- Sits between an actuator's output flange and its gear cup, and holds the output bearing's inner rings on the flange.
- Flange: flat face with a 24 mm spigot, 6 mm high, which must also reach into the gear cup.
- Bearing inner ring: 55 bore, about 60.4 outside, standing 0.02 mm proud of the flange's face. The outer ring starts at about 60.5 and doesn't turn with it.
- Gear cup: boss 45 mm across on the other side of the part.
- Ten M5 screws on a 32 mm circle and two 4 mm dowels on a 38 mm circle pass from cup to flange. The dowels are opposite each other, each midway between two screws, and stand 7 mm out of the flange.
- Passes up to 229 Nm from cup to flange.
- We need 20 a year.

The disc works as a stiff spring. The screws pull it flat on the flange, and its rim bends over the bearing ring that stands 0.02 mm proud. From the boss's edge to the ring is 5 mm, so at 3 mm thickness the rim sees roughly 1.5 × 71,700 × 3 × 0.02 / 5² = 260 MPa. That is near the yield of 6061 but about half that of 7075, so it is 7075.

Three millimetres also leaves half of the 6 mm spigot to centre the gear cup. The outside is 60 mm: it reaches almost across the inner ring and stays off the outer one. The bore of 24.1 clears the spigot, which has no need to centre this part.

Screw holes are 5.5 mm and dowel holes are reamed to 4.02. The screw holes leave only 1.2 mm to the bore, which I accept because the clamped faces carry most of the torque. It is turned, then drilled in a jig.

The model, in CadQuery:

```python
"""Clamp disc. The flange's face is at z = 9, and the gear cup lies toward +z."""

import cadquery as cq

CLEARANCE = {3: 3.4, 4: 4.5, 5: 5.5, 6: 6.6}
LEAD = 0.5  # lead-in chamfer
PLAY = 0.04
SLIM_D = 4
SLIM_SLIP = SLIM_D + PLAY / 2
OUTPUT_D = 60
DUPLEX, DUPLEX_Z = (55, 72, 18), -9  # 71811 pair, back to back
CLAMP_T = 3
CUP_BORE = 24
DUPLEX_TOP = DUPLEX_Z + DUPLEX[2]

result = (
    cq.Workplane("XY", origin=(0, 0, DUPLEX_TOP))
    .circle(OUTPUT_D / 2)
    .circle((CUP_BORE + 0.1) / 2)
    .extrude(CLAMP_T)
    .faces("<Z or >Z")
    .edges()
    .chamfer(LEAD)
    .faces(">Z")
    .workplane()
    .polarArray(16, 18, 360, 10)
    .hole(CLEARANCE[5])
    .faces(">Z")
    .workplane()
    .polarArray(19, 0, 360, 2)
    .hole(SLIM_SLIP)
)
```
